A spring strut holds out each of two guide arms on an outdoor cart, and this part ends the arm's inward swing before the strut bottoms. The strut's 6 mm rod stands 61.9 mm out of a 15 mm tube, measured from the tube's mouth to the eye, and the motion must end after 13.8 mm, since the strut itself has only 15 mm. A 200 N knock on the arm's roller reaches the strut as up to 2.6 kN, the flat of the tube's mouth is 12 mm across, and 20 are needed a year.

The simplest stop is a sleeve round the rod, resting against the eye and meeting the tube's mouth. Its length follows from the travel: 61.9 − 13.8 = 48.1 mm. This leaves 1.2 mm of the strut's stroke unused, so the knock goes into the sleeve and not into the strut's inside.

I choose 11 mm 6061 bar. After its 0.5 mm chamfer the end face is 10 mm across and lies wholly on the mouth's 12 mm flat. The face has 49 mm², and 2.6 kN gives 53 MPa, which aluminium carries without denting.

The bore is 6.1 mm. That slides over the rod and leaves a thin gap for retaining compound, so the sleeve stays at the eye and doesn't rattle. Bright bar needs only drilling through and facing to length.

CAD program (build123d, mm):

```python
"""Strut sleeve. On the strut's rod: it meets the tube when the arm is folded."""

import math
from build123d import *

BLOCK_X = 1014
BLOCK_T = 20
BLOCK_MID = BLOCK_X + BLOCK_T / 2
GUIDE_Y = 148
GUIDE_ANGLE = 32
GUIDE_FOLD = 20  # 14 degrees short of the strut's dead centre
STRUT_AT = 72
STRUT_X = 788
STRUT_Y = 140
STRUT_ROD = 6
STRUT_TUBE = 103
STRUT_EYE = 16
SLEEVE_D = 11


def along(place, z, flip=False):
    """So far along a place's own axis, facing back if flipped."""
    return place * Pos(0, 0, z) * Rot(180 if flip else 0, 0, 0)


def polar(r, angle):
    return r * math.cos(math.radians(angle)), r * math.sin(math.radians(angle))


def half_section(points):
    """A closed outline of (radius, z), to revolve about Z."""
    with BuildSketch(Plane.XZ) as section:
        with BuildLine():
            Polyline(*points, close=True)
        make_face()
    return section.sketch


def stepped(outside, bore=(), start=0, edge=0.5):
    """Half section of a turned piece from (diameter, length) steps along Z, with its outer corners chamfered."""
    def run(steps):
        z, points = start, []
        for d, length in steps:
            points += [(d / 2, z), (d / 2, z + length)]
            z += length
        return points

    outer = run(outside)
    corners = [Vector(p) for p in outer + (run(bore)[::-1] if bore else [(0, outer[-1][1]), (0, start)])]
    corners = [p for p, before in zip(corners, corners[-1:] + corners) if (p - before).length > 1e-6]
    points = []
    for before, p, after in zip(corners[-1:] + corners, corners, corners[1:] + corners[:1]):
        size = min(edge, 0.4 * (p - before).length, 0.4 * (after - p).length)
        if p.X > 0 and size > 0.15 and (p - before).cross(after - p).Z > 0:
            points += [p + (before - p).normalized() * size, p + (after - p).normalized() * size]
        else:
            points.append(p)
    return half_section([(p.X, p.Y) for p in points])


def barrel(d, z0, z1, mode=Mode.ADD, place=Location()):
    with Locations(along(place, (z0 + z1) / 2)):
        Cylinder(d / 2, z1 - z0, mode=mode)


def strut_length(fold):
    x, y = polar(STRUT_AT, 180 - GUIDE_ANGLE + fold)
    return math.hypot(BLOCK_MID + x - STRUT_X, GUIDE_Y + y - STRUT_Y)


STRUT_L, STRUT_STROKE = strut_length(0), strut_length(0) - strut_length(GUIDE_FOLD)
ROD_TIP = STRUT_L - STRUT_EYE
SLEEVE_L = round(ROD_TIP - STRUT_TUBE - STRUT_STROKE - 0.05, 1)
SLEEVE_BORE = STRUT_ROD + 0.1

with BuildPart() as sleeve:
    revolve(stepped([(SLEEVE_D, SLEEVE_L)]), Axis.Z)
    barrel(SLEEVE_BORE, 0, SLEEVE_L, Mode.SUBTRACT)

result = sleeve.part
```
